We need the fixed half of a slip clutch for a turning toy, plus the strut that carries the toy's weight. Heights are from the upper face of the nylon gear it works against.

- A 3.0 mm steel shaft runs through the middle and turns with your part. It is knurled where your part grips it. Its collar, 6.8 mm across, has its top at -10.6.
- The gear is 2.5 mm thick, bored 5.32 mm, and turns round your part. A coil spring, 5.5 mm inside, stands on the collar and pushes the gear up with 6.8 N, plus 1.2 N for each mm it sinks. We will cut the gear's face to match yours, within 6.7 mm radius.
- A washer 7 mm across rests on your part at +4.0 and brings down 93 N.
- A housing shelf starts 5.2 mm from the axis, at +3.0.

The clutch should slip at 40 to 60 mN m. It is greased. Yearly need: 100,000.

Two jobs meet here, so one acetal moulding does both: it slides well on greased nylon and is stiff enough for a strut.

The sleeve is 5.2 mm across where the gear runs, then tapers by half a degree to the collar. Its foot has 11.4 mm² left, so 93 N gives 8 MPa. Only the top 4 mm of the bore, at 2.98 mm, grips the shaft. Below that it opens to 3.15 mm and more, so the hub presses on easily until its sleeve meets the collar.

Six radial ridges, 0.7 mm high with 35 degree flanks, form the clutch. They have parallel sides, so they push at their outer ends, at 5.2 mm. With 7.6 N at the crests and friction of 0.2, that gives 7.6 × 5.2 × tan 46° = 41 mN m, to be tested.

The flange is 11 mm across but only 1.8 mm thick, and passes 1.2 mm under the shelf. Above it a 7 mm boss meets the washer.

The part in build123d (millimetres):

```python
"""Clutch hub."""

import math
from build123d import *

LEAST_DRAFT = 0.5
PLAY = 0.1
LEAD_IN = 0.3
SHAFT_D = 3
PRESS = 0.02
SHAFT_COLLAR_Z, SHAFT_COLLAR = 46.7, (6.8, 1.2)
OUTPUT_Z, OUTPUT_W = 56, 2.5
CLUTCH_D, CLUTCH_H, CLUTCH_SLEEVE_D = 11, 4, 5.2
CLUTCH_TEETH, CLUTCH_TOOTH_H, CLUTCH_FLANK, CLUTCH_TOOTH_R = 6, 0.7, 35, (3.4, 5.2)
CLUTCH_SPRING_Z = SHAFT_COLLAR_Z + SHAFT_COLLAR[1]
WASHER = (3.2, 7, 0.5)  # ISO 7089 M3
X = Vector(1, 0, 0)
Z = Vector(0, 0, 1)
LOW = (Align.CENTER, Align.CENTER, Align.MIN)
HIGH = (Align.CENTER, Align.CENTER, Align.MAX)


def pin(d, at, way, length, draft=0):
    """A round boss or hole, d across at its start, that widens by the draft as it runs."""
    end = d / 2 + length * math.tan(math.radians(draft))
    place = Plane(origin=at, z_dir=way)
    return Solid.make_cone(d / 2, end, length, place) if draft else Solid.make_cylinder(d / 2, length, place)


def clutch_teeth(more):
    """Radial ridges that hang from z = 0."""
    low, (r0, r1) = CLUTCH_TOOTH_H + more, CLUTCH_TOOTH_R
    top = 0.25 + low / math.tan(math.radians(CLUTCH_FLANK))
    ridge = Solid.extrude(Face(Wire.make_polygon([(r0 - more, y, z) for y, z in ((-top, 0), (top, 0), (0.25, -low), (-0.25, -low))])), X * (r1 - r0 + 2 * more))
    return [ridge.rotate(Axis.Z, 360 / CLUTCH_TEETH * k) for k in range(CLUTCH_TEETH)]


seat, foot = OUTPUT_W + LEAD_IN, CLUTCH_SPRING_Z - OUTPUT_Z - OUTPUT_W
with BuildPart() as hub:
    Cylinder(CLUTCH_D / 2, 1.8, align=LOW)
    Cylinder(WASHER[1] / 2, CLUTCH_H, align=LOW)
    add(clutch_teeth(0))
    Cylinder(CLUTCH_SLEEVE_D / 2, seat, align=HIGH)
    add(pin(CLUTCH_SLEEVE_D, Z * -seat, -Z, -foot - seat, -LEAST_DRAFT))
    add([pin(SHAFT_D + 1.5 * PLAY, (0, 0, 0), -Z, -foot, LEAST_DRAFT), pin(SHAFT_D - PRESS, (0, 0, 0), Z, CLUTCH_H)], mode=Mode.SUBTRACT)

result = hub.part
```
